Left half of a floating front bumper on an 8.3 kg indoor robot. It passes a touch on to a switch lever. Datum: floor under the robot's centre; x forward, y left, z up, mm.

1. Cover z 25 to 55, from the centreline round to 65°, and keep the outer face beyond a 165 mm radius when pressed.
2. Slide back 5 mm and turn 0.8° about x 153, y 0.
3. When pressed, land on rubber buffers at z 48.5, whose faces lie 162.5 mm from x 1, y 0, at 10, 19, 34 and 62°.
4. Ride on a 6 mm peg at x 114, y 74, between a post at z 56.8 and a 12 mm washer at z 60.4. The peg also sets the rest position.
5. Join a plate at z 60 with M3 threads at (164.5, 14) and (163, 24).
6. Push a lever's ramp that runs from (114, 46) to (106, 58), its normal 32.5° left of forward, z 55 to 78.
7. Clear a sensor plug: x up to 147.3, y 29 to 39, above z 56. Clear also the sensor's upstand, x 137 to 141, y 12.5 to 57, and a 9 mm post at (128, 56); both rise past z 60.
8. Blows: up to 0.84 J. Number to make: one a year.

A curved wall with a flange is quick to print in PETG, which gives a little before it breaks. Wall and flange share one flat top at z 60, so the piece prints upside down on it. Only the tail needs a small support: its top edge leaves the bed at about 35°, flatter than the usual limit of 45°.

The wall's outer radius is 166.5 mm about x 6. It is 4 mm thick where the buffers meet it and tapers to 3 mm at the lower edge.

The sensor plug forces the flange into a neck about 9 mm wide. There the flange is 5 mm thick instead of 3 mm, and the inside corner has a 15 mm radius to spread the stress. Pressed in, the neck still clears the plug by 4.7 mm.

The peg runs in a 13 × 8.4 mm slot, narrower than the washer, and the slot's rear edge is the rest stop. A rounded finger of 4 mm radius meets the ramp, so contact stays smooth whether the bumper slides or turns. Strength against the full 0.84 J has no margin by estimate and needs a test.

The model, in CadQuery:

```python
"""Left bumper."""

from math import cos, radians, sin
import cadquery as cq

M3_CLEAR = 3.4
WALL = 3
RANGER_Y = 34
BUMPER_X, BUMPER_R, BUMPER_UNDER, BUMPER_TOP, BUMPER_ANGLES = 6, 166.5, 22, 60, (0.1, 74)
BUMPER_STROKE = 5
BUMPER_TAIL_Y = 159
BUMPER_PEG = (114, 74)
BUMPER_PEG_D = 6
TIE_SCREWS = [(164.5, 14), (163, 24)]
BUMPER_WALL, BUMPER_SKIRT = 4, 14  # the wall is thicker where it meets the buffers, and its skirt tapers to WALL
NECK_END_Y, TIE_HEAD_CLEAR, NECK_FILLET, FLANGE_FILLET = RANGER_Y + 50, 6.5, 15, 6  # the flange's neck and its inside corners
LEVER_PIVOT = (4, 94)
LEVER_ANGLE = 25
LEVER_BLOCK = 114
LEVER_BLOCK_L = 12
LEVER_BLOCK_W = 6
RAMP_ANGLE, FINGER_R = 32.5, 4  # the ramp turns a push from ahead or from the side into the lever's swing
UP = (0, 0, 1)


def polar(r, angle):
    return r * cos(radians(angle)), r * sin(radians(angle))


LEVER_FRAME = cq.Location((*LEVER_PIVOT, 0), UP, -LEVER_ANGLE)
RAMP_FOOT = (LEVER_BLOCK + LEVER_BLOCK_L / 2, LEVER_BLOCK_W / 2)
RAMP_FRAME = LEVER_FRAME * cq.Location((*RAMP_FOOT, 0), UP, -RAMP_ANGLE)
FINGER = (RAMP_FRAME * cq.Location((-3, FINGER_R, 0))).toTuple()[0][:2]

inner, (start, end) = BUMPER_R - BUMPER_WALL, BUMPER_ANGLES
nose, middle, flank = [(BUMPER_X + x, y) for x, y in (polar(inner + 1, angle) for angle in (start, 33, 66))]
throat, shoulder, waist = (157, 50), (147, 64), (86, 132)

wall = (
    cq.Workplane("XZ")
    .polyline([(BUMPER_R - WALL, BUMPER_UNDER), (BUMPER_R, BUMPER_UNDER), (BUMPER_R, BUMPER_TOP), (inner, BUMPER_TOP), (inner, BUMPER_UNDER + BUMPER_SKIRT)])
    .close()
    .revolve(end - start, (0, 0, 0), (0, 1, 0))
    .rotate((0, 0, 0), UP, start)
    .translate((BUMPER_X, 0, 0))
)
for edge, corner in ((BUMPER_TOP, 46), (BUMPER_UNDER, 32)):  # the tail tapers
    wall = wall.cut(
        cq.Workplane("XZ", origin=(0, BUMPER_R, 0))
        .polyline([(68, edge), (49, corner), (49, edge)])
        .close()
        .extrude(BUMPER_R - 140)
    )
wall = wall.cut(
    cq.Workplane("XY", origin=(49, BUMPER_TAIL_Y, BUMPER_UNDER))
    .box(68 - 49, BUMPER_R - BUMPER_TAIL_Y, BUMPER_TOP - BUMPER_UNDER, centered=False)
)

flange = (
    cq.Workplane("XY", origin=(0, 0, BUMPER_TOP - WALL))
    .moveTo(*flank)
    .threePointArc(middle, nose)
    .polyline(
        [(166, nose[1]), (166, 7), (157, 9), throat, (149, 58), shoulder, (122, 64), (FINGER[0] + 3.5, FINGER[1] + 1), (FINGER[0] - 2.5, FINGER[1] + 2.5),
         (113, 61), (103, 65), (103, 94), (86, 98), waist, (70, 136)],
        includeCurrent=True,
    )
    .close()
    .extrude(WALL)
)
for corner, radius in ((throat, NECK_FILLET), (shoulder, FLANGE_FILLET), (waist, FLANGE_FILLET)):
    flange = flange.edges(cq.selectors.NearestToPointSelector((*corner, BUMPER_TOP - WALL / 2))).fillet(radius)

finger = cq.Workplane("XY", origin=(*FINGER, BUMPER_TOP - WALL)).circle(FINGER_R).extrude(WALL)
peg_slot = (  # its rear edge is the rest stop
    cq.Workplane("XY", origin=(BUMPER_PEG[0] - BUMPER_PEG_D / 2 - 0.1, BUMPER_PEG[1], BUMPER_TOP))
    .box(BUMPER_PEG_D + BUMPER_STROKE + 2, BUMPER_PEG_D + 2.4, 4 * WALL, centered=(False, True, True))
    .edges("|Z")
    .fillet(1.5)
)
flange = (
    flange.union(finger)
    .cut(peg_slot)
    .cut(cq.Workplane("XY").pushPoints(TIE_SCREWS).circle(M3_CLEAR / 2).extrude(BUMPER_TOP + 1))
)

# the flange is thicker where it is narrow, from the nose to beyond the ranger
neck = (
    flange.intersect(cq.Workplane("XY", origin=(BUMPER_R, 0, BUMPER_TOP)).box(50, 2 * NECK_END_Y, 4 * WALL))
    .translate((0, 0, -2))
    .cut(cq.Workplane("XY").pushPoints(TIE_SCREWS).circle(TIE_HEAD_CLEAR / 2).extrude(BUMPER_TOP + 1))
)

result = wall.union(flange.union(neck))
```
